Every control surface on this aircraft is foam, and a pushrod has to turn it. Please design the lever that takes the pushrod's force into the foam.

Datum is on the surface's mounting seat, straight below the hinge line. x runs aft, y along the hinge, z up into the foam. The pushrod's pin must lie at x 0, z -12.5. It is 1.5 mm thick, and its fork is 2.4 mm wide inside. The seat runs from x 2 to x 20.6 and is 16 mm wide. Two 2.2 mm screws at (11, -5) and (17, 5) go up into a backing plate on the far side.

The fixed wing or tail ends just ahead of x 0, with its lower face at z -1.5. The surface swings up to 25° each way. A stalled servo pulls with up to 21 N. Any slack shows at the surface. 12,000 a year, one pattern for all positions.

At 12,000 a year a small injection moulding in PA6 is right: tough in a rough landing and slippery on the pin.

The base is 12 × 16 mm and 1.5 mm thick, centred at x 14, and spreads the load over the foam. Its 2.4 mm holes lie on a diagonal, so two screws resist tilting both ways.

The pin has to sit under the hinge line, so that both directions of swing are alike, yet the base lies behind it. The blade therefore leans forward below the fixed surface. It is about 2 mm thick and thins slightly toward the tip, for draft and to fit the 2.4 mm fork.

Across its lean the blade is about 7.3 mm wide at its narrowest, beside the base. There, with the rudder at full throw, 21 N × 12.8 mm / 19 mm³ = 14 MPa, which is low for nylon.

The eye is drilled to 1.55 mm after moulding. That leaves 0.05 mm of play on the pin.

The part in CadQuery (millimetres):

```python
"""Horn. Its seat is z = 0; its hole lies under the hinge line."""

import math
import cadquery as cq

DRAFT = 2
LINK_DROP = 11
PIN_D = 1.5
PIN_PLAY = 0.05
HORN_BASE = (12, 16)
HORN_X = 14
HORN_T = 1.5
HORN_BLADE = 2
HORN_KNEE = -6
HORN_SCREW = (3, 5)
HORN_SEAT_Z = 1.5
HORN_SPOTS = [(HORN_X + i * HORN_SCREW[0], i * HORN_SCREW[1]) for i in (-1, 1)]
drilled = True

reach, root = LINK_DROP + HORN_SEAT_Z, HORN_X - HORN_BASE[0] / 2
outline = [(root, -0.5), (-3, HORN_KNEE), (-2.3, -reach - 2.5), (2.5, -reach - 2.5), (HORN_X + 5, -0.5)]
top = (HORN_BLADE + 0.2) / 2
foot = top - (reach + 3) * math.tan(math.radians(90 - 89.4))
section = (
    cq.Workplane("YZ")
    .polyline([(-foot, -reach - 3), (foot, -reach - 3), (top, 0), (-top, 0)])
    .close()
    .extrude(30, both=True)
)
blade = (
    cq.Workplane("XZ")
    .polyline(outline)
    .close()
    .extrude(HORN_BLADE, both=True)
    .faces("<Z")
    .edges("|Y")
    .fillet(2)
    .intersect(section)
)

horn = (
    cq.Workplane("XY", origin=(HORN_X, 0, 0))
    .placeSketch(cq.Sketch().rect(*HORN_BASE).vertices().fillet(2))
    .extrude(HORN_T, taper=DRAFT)
    .rotate((0, 0, 0), (1, 0, 0), 180)
    .copyWorkplane(cq.Workplane("XY"))
    .pushPoints(HORN_SPOTS)
    .hole(2 * 1.2)
    .union(blade)
)
if drilled:
    pin = cq.Workplane("XZ").center(0, -reach).circle((PIN_D + PIN_PLAY) / 2).extrude(5, both=True)
    horn = horn.cut(pin)

result = horn
```
